The right wall of a 12 kV metering cubicle, 2,000 mm high in a damp room, carries half of about 290 kg and joins a breaker panel. In mm in from the joint, back from the front and up from the floor, it meets M12 floor bolts (17 in, 130 and 760 back), a floor pan's edge (30 in), a rear sheet's 4.8 mm screws (18 in, 848 back; 60, 667, 1333, 1940 up) and flush doors 19 thick (edge 33 in), whose latches reach to 47 in, 22 back. Across the joint, at back/up, pass three 630 A terminals, 56 mm thick at the wall, with 74 mm sheds that must go through it and 110 mm flanges to be clamped (380/1580, 530/1580, 680/1580), M8 bolts (65/398, 65/700, 344/55, 344/257, 344/458, 359/1661, 651/1661), a 5×40 earth bar (74/48) and a 10 mm conduit (119/1687); 300 a year.

Three 630 A terminals cross this steel wall. A separate hole for each would ring one phase with steel, which its field would heat, so all three share a window of 390 × 90 mm. The window is 20 mm lower than the terminals' 110 mm flanges, so its edges overlap them by 10 mm above and below and clamp them.

The front edge doubles as the door frame. From a 30 mm post the sheet turns back 20 mm and then inward to 56 mm. A 19 mm door thus closes flush with 1 mm to spare, and the latches grip 9 mm behind the lip. This fold needs a gooseneck punch on the brake.

The rest is 2 mm DC01, laser-cut, with 30 mm flanges for floor bolts and rear sheet. Bolts at the front joint get 15 × 10 mm slots, with more of the same slots elsewhere; the conduit gets an 84 × 54 mm port. Heater holes and hinge holes are also cut, but only because the left wall shares this pattern: here they stay empty. The wall is powder-coated after welding, against condensation.

CAD program (CadQuery, mm):

```python
"""Metering right side."""

import cadquery as cq


def grid(us, vs):
    return [(u, v) for u in us for v in vs]


def both(size, about=0):
    return (about - size, about + size)


DEPTH = 850
BODY_H = 1650
BOX_H = 350
TOP = BODY_H + BOX_H
SHEET = 2
POST = 30
DOOR = 20
METER_W = 800
JOINT_Y = 65
JOINT_SLOTS = grid([JOINT_Y], (95, 398, 700, 1003, 1304, 1572)) + [(356, 95), (795, 95), (795, 398)]
PARTITION_BOLTS = grid([344], (55, 257, 458))
EARTH_BAR = (5, 40)
EARTH_BAR_AT = (74, 48)
ANCHORS = grid([17], (130, 760))
FLANGE_HOLE = 18  # the rear sheet's screws, in from the joint
REAR_SCREW = 60
LUG_Y = 505
LUG_BOLTS = grid(both(146, LUG_Y), [BODY_H + 11])
WIRE_PORT, WIRE_PORT_AT = (130, 54), (94, 52)
HINGE_IN = 2
HINGE_SCREW = 13
METER_DOOR_W, METER_LIP = METER_W - 2 * POST - 6, 26
UPPER_HINGES, LOWER_HINGES = (1480, 1678, 1876), (330, 730, 1130)
METER_HEATER = (250, 380)
HEATER_SCREWS = grid(both(68, METER_HEATER[0]), [METER_HEATER[1]])
POLE_PITCH = 150
PHASES_Y = (530 - POLE_PITCH, 530, 530 + POLE_PITCH)
BUS_Z = 1580

CORNER = 2 * SHEET + 0.5
LEG = 10
BACK = DEPTH - SHEET
BEND = 2 * SHEET  # outside radius of a bend; the inside radius is SHEET


def side_discs(d, spots):
    return cq.Workplane("YZ").pushPoints(spots).circle(d / 2).extrude(SHEET)


def side_window(w, h, at, r):
    return cq.Workplane("YZ").center(*at).rect(w, h).extrude(SHEET).edges("|X").fillet(r)


def metering_side():
    # side with its rear flange, front post and door lip
    wall = (
        cq.Workplane("XY", origin=(0, 0, CORNER))
        .moveTo(POST, BACK)
        .lineTo(BEND, BACK)
        .tangentArcPoint((0, BACK - BEND), relative=False)
        .lineTo(0, BEND)
        .tangentArcPoint((BEND, 0), relative=False)
        .lineTo(POST - BEND, 0)
        .tangentArcPoint((POST, BEND), relative=False)
        .lineTo(POST, DOOR - SHEET)
        .tangentArcPoint((POST + SHEET, DOOR), relative=False)
        .lineTo(POST + METER_LIP, DOOR)
        .lineTo(POST + METER_LIP, DOOR + SHEET)
        .lineTo(POST + SHEET, DOOR + SHEET)
        .tangentArcPoint((POST - SHEET, DOOR - SHEET), relative=False)
        .lineTo(POST - SHEET, BEND)
        .tangentArcPoint((POST - BEND, SHEET), relative=False)
        .lineTo(BEND, SHEET)
        .tangentArcPoint((SHEET, BEND), relative=False)
        .lineTo(SHEET, BACK - BEND)
        .tangentArcPoint((BEND, BACK - SHEET), relative=False)
        .lineTo(POST, BACK - SHEET)
        .close()
        .extrude(TOP - CORNER)
    )

    # bottom flange
    foot = (
        cq.Workplane("XZ", origin=(0, BACK - CORNER, 0))
        .moveTo(0, LEG)
        .lineTo(0, BEND)
        .tangentArcPoint((BEND, 0), relative=False)
        .lineTo(POST, 0)
        .lineTo(POST, SHEET)
        .lineTo(BEND, SHEET)
        .tangentArcPoint((SHEET, BEND), relative=False)
        .lineTo(SHEET, LEG)
        .close()
        .extrude(BACK - DOOR - 2 * CORNER)
    )
    side = wall.union(foot)

    # What every side has, so that any two panels can be coupled.
    side = (
        side.cut(cq.Workplane("YZ").pushPoints(JOINT_SLOTS).slot2D(15, 10).extrude(SHEET))
        .cut(side_discs(9, PARTITION_BOLTS))
        .cut(side_window(EARTH_BAR[0] + 7, EARTH_BAR[1] + 2, EARTH_BAR_AT, 1))
        .cut(cq.Workplane("XY").pushPoints(ANCHORS).circle(14 / 2).extrude(SHEET))
    )

    wire_port_at = (WIRE_PORT_AT[0], BODY_H + WIRE_PORT_AT[1])
    side = (
        side.cut(side_discs(4, HEATER_SCREWS))
        .cut(side_window(2 * POLE_PITCH + 90, 90, (PHASES_Y[1], BUS_Z), 20))  # one window for all three phases
        .cut(side_discs(10, LUG_BOLTS))  # bolted to the next tank's lug
        .cut(side_window(84, WIRE_PORT[1], wire_port_at, 18))
    )

    rear_screws = grid([FLANGE_HOLE], (REAR_SCREW, TOP / 3, 2 * TOP / 3, TOP - REAR_SCREW))
    hinge_screws = grid([(METER_W - METER_DOOR_W) / 2 + HINGE_IN + HINGE_SCREW], UPPER_HINGES + LOWER_HINGES)
    return side.cut(
        cq.Workplane("XZ", origin=(0, BACK, 0)).pushPoints(rear_screws).circle(3.8 / 2).extrude(SHEET)
    ).cut(
        cq.Workplane("XZ", origin=(0, DOOR + SHEET, 0)).pushPoints(hinge_screws).circle(5.5 / 2).extrude(SHEET)
    )


result = metering_side().mirror("YZ")
```
